- Closes the rear of a spring cylinder that balances a robot's arm.
- The cylinder's rear face is a flat ring, 246 mm inside and 292 outside, with eight M8 threads on a 269 mm circle.
- In service a flat piston, Ø236, moves between 4 and 255 mm inside that face and never touches the lid. Where the rod's pin is drawn, the piston stands 69 mm inside and the springs push with 17 kN.
- If the rod is disconnected, the springs push the piston onto the lid with 12 kN. It must hold.
- Outside the cylinder: dust, splashes and weld spatter.
- Yearly need: 400.

This looks like a dust cover, but it is also what catches the piston when someone draws the pin without holding the springs. That case sets the thickness.

The piston is stiff and bears near its edge, 16.5 mm inside the screw circle. The bending moment is 12,000 × 16.5 / (π × 236) = 267 N·mm per mm of edge. In an 8 mm plate that makes 267 × 6 / 64 = 25 MPa, so S235 has ample reserve under the standing push. Each of the eight screws carries 1.5 kN. A sudden release strikes harder: over 69 mm the springs give the piston (17 + 12) / 2 × 0.069 = 1.0 kJ. The plate starts to yield at about 12 × 235 / 25 = 113 kN, and to stop the piston with that force it would have to give 9 mm, so the blow will bend it for good. Whether lid and screws still hold the piston is to be tested from the full 69 mm, behind a guard.

A flat disc needs no forming, so it is laser-cut, tumbled and powder-coated. At Ø290 it stays 1 mm inside the cylinder's rim. The holes are 9 mm for M8.

CAD program (build123d, mm):

```python
"""Balancer lid."""

import math
from dataclasses import dataclass
from build123d import *

DOWN = (0, 0, -1)
FRONT = (1, 0, 0)
REAR = (-1, 0, 0)
LEFT = (0, 1, 0)
PITCH = {3: 0.5, 4: 0.7, 5: 0.8, 6: 1, 8: 1.25, 10: 1.5, 12: 1.75, 16: 2, 20: 2.5, 24: 3}
TAP_DRILL = {3: 2.5, 4: 3.3, 5: 4.2, 6: 5, 8: 6.8, 10: 8.5, 12: 10.2, 16: 14, 20: 17.5, 24: 21}
CLEAR = {3: 3.4, 4: 4.5, 5: 5.5, 6: 6.6, 8: 9, 10: 11, 12: 13.5, 16: 17.5, 20: 22}
STANDING = (Align.CENTER, Align.CENTER, Align.MIN)


def polar(r, angle, centre=(0, 0)):
    return (centre[0] + r * math.cos(math.radians(angle)), centre[1] + r * math.sin(math.radians(angle)))


def ring(circle, count, start=0):
    return [polar(circle / 2, start + 360 * k / count) for k in range(count)]


def facing(way, x=0, y=0, z=0, along=None):
    """A work plane through a point. Its x is the piece's x, or the piece's y on a face that looks along x."""
    return Plane((x, y, z), along or (LEFT if way in (FRONT, REAR) else FRONT), way)


class Hull:
    """An outline like a belt laid anticlockwise round circles (x, y, r); a negative r is a hollow."""

    def __init__(self, *points):
        self.points = points

    def circles(self, inset):
        return [(x, y, r - inset) for x, y, r in self.points]

    def arcs(self, inset=0):
        """Start, middle, end, radius and sweep of each arc; straight lines join them."""
        circles, arcs = self.circles(inset), []
        normals = [math.degrees(math.atan2(b[1] - a[1], b[0] - a[0]) - math.acos((a[2] - b[2]) / math.dist(a[:2], b[:2])))
                   for a, b in zip(circles, circles[1:] + circles[:1])]
        for k, (x, y, r) in enumerate(circles):
            sweep = (normals[k] - normals[k - 1]) % 360 - 360 * (r < 0)
            arcs.append((*(polar(r, normals[k - 1] + sweep * f, (x, y)) for f in (0, 0.5, 1)), r, sweep))
        return arcs

    def face(self, inset=0):
        arcs, edges = self.arcs(inset), []
        for (start, middle, end, r, _), following in zip(arcs, arcs[1:] + arcs[:1]):
            edges += [Edge.make_three_point_arc(start, middle, end)] if r else []
            edges.append(Edge.make_line(end, following[0]))
        return Face(Wire(edges))

    def grown(self, by):
        return Hull(*self.circles(-by))

    def flipped(self):
        """As seen from the other side."""
        return type(self)(*[(x, -y, r) for x, y, r in self.points[::-1]])

    def spots(self, inset, count):
        """Evenly spaced places along the rim, from the middle of the first arc."""
        rim = self.face(inset).outer_wire()
        first = rim.param_at_point(self.arcs(inset)[0][1])
        return [(round(p.X, 1), round(p.Y, 1)) for p in (rim.position_at((first + k / count) % 1) for k in range(count))]


class Rounded(Hull):
    """An outline through corners (x, y, r), anticlockwise, each rounded by its r."""

    def circles(self, inset):
        corners, circles = [Vector(p[:2]) for p in self.points], []
        for k, (_, _, r) in enumerate(self.points):
            a, b = (corners[k] - corners[k - 1]).normalized(), (corners[(k + 1) % len(corners)] - corners[k]).normalized()
            r = r and (max(r - inset, 1) if a.cross(b).Z > 0 else min(-r - inset, -1))
            centre = corners[k] + Vector(-a.Y - b.Y, a.X + b.X) * ((inset + r) / (1 + a.dot(b)))
            circles.append((centre.X, centre.Y, r))
        return circles


def half_section(points, on=Plane.XY):
    """Corners (radius, height, rounding), anticlockwise, to revolve about the normal of a plane."""
    return on.location * (Plane.XZ * Rounded(*[(*p, 0)[:3] for p in points]).face())


def spun(points, on=Plane.XY):
    return Solid.revolve(half_section(points, on), 360, Axis(on.origin, on.z_dir))


@dataclass
class Holes:
    """Holes at spots of a plane: "drill", "ream", "flat" (a spot face or counterbore) or "tap" (d is the thread's)."""

    on: Plane
    spots: list
    d: float
    depth: float
    kind: str = "drill"
    above: float = 0
    pitch: float = 0
    angle: float = 140

    @property
    def drill(self):
        return self.d - 0.2 if self.kind == "ream" else self.d if self.kind != "tap" else self.d - self.pitch if self.pitch else TAP_DRILL[self.d]

    @property
    def drilled(self):
        return self.depth + (3 * (self.pitch or PITCH[self.d]) if self.kind == "tap" else 1 if self.kind == "ream" else 0)

    @property
    def point(self):
        return 0 if self.kind == "flat" else self.drill / 2 / math.tan(math.radians(self.angle / 2))

    def cutters(self):
        r, core = self.d / 2, self.drill / 2
        step = [(core, -self.drilled), (core, -self.depth) if self.kind == "tap" else (r, -self.drilled)] if core < r else []
        hole = spun([(0, -self.drilled - self.point), *step, *[(r, -self.depth)] * (self.kind != "ream"), (r, self.above), (0, self.above)])
        return [place * hole for place in self.places()]

    def places(self, z=0):
        return [self.on.location * Pos(x, y, z) for x, y in self.spots]


def tapped(on, spots, size, depth, above=0, pitch=0):
    return Holes(on, spots, size, depth, "tap", above, pitch)


CAN_REAR = -150
CAN_BACK = facing(DOWN, z=CAN_REAR)
LID, LID_THICK = 290, 8
LID_HOLES = tapped(CAN_BACK, ring(269, 8, 22.5), 8, 16)
d = LID
thick = LID_THICK
holes = LID_HOLES

with BuildPart() as lid:
    Cylinder(d / 2, thick, align=STANDING)
    with Locations(*holes.spots):
        Hole(CLEAR[holes.d] / 2)

result = lid.part
```
